- Purpose: carry the bending of a drone's removable outer wing panel into the centre wing's spar. It stays in the panel and slides out with it.
- Datum: the mouth of the centre spar, a round tube with a 25.2 mm bore, clear for 374 mm.
- A tapered plug will be added to the inner end, and takes 12 mm of that depth.
- Panel ribs, each 3 mm thick, stand 1 mm and 86 mm outboard of the mouth and will be bored to suit.
- Load at 3 g: 247 N upward, 520 mm outboard of the mouth. At 564 mm outboard, 28 N m of bending is left. A lighter spar, sized to suit this part, takes over there.
- It must slide by hand after years of use outdoors.
- Two per aircraft, 120 a year.

The load makes 247 × 0.52 = 128 N m at the mouth, where this part works alone. The bore allows a standard Ø25 tube with 0.2 mm of play. In 7075-T6 with a 1.4 mm wall its section modulus is 580 mm³, so the stress is 221 MPa against a yield of about 500. A solid bar would add weight where the stress is lowest.

It is sawn to 813 mm. Of that, 249 mm enters the centre spar. The inner end then presses on the centre spar with about 128 / 0.249 = 514 N, and the mouth takes 514 + 247 = 761 N, which a thin spar wall can bear, and the play tilts the panel by less than 1 mm in a metre. The other 564 mm runs out to where only 28 N m is left. The open bore there, 22.2 mm, receives the lighter spar.

Anodising protects the surface that slides. There are no holes, because one near the mouth would weaken the worst section.

The part in CadQuery (millimetres):

```python
"""Joiner. z runs outboard from its inner end, which lies 249 mm inside the centre spar's mouth."""

import cadquery as cq

BOOM_X = 550
SOCKET_HALF = 45
PANEL_X = BOOM_X + SOCKET_HALF
JOINER = (25, 1.4)  # diameter, wall
JOINER_X = (PANEL_X - 250, 1158)

result = (
    cq.Workplane("XY")
    .circle(JOINER[0] / 2)
    .circle(JOINER[0] / 2 - JOINER[1])
    .extrude(JOINER_X[1] - JOINER_X[0])
)
```
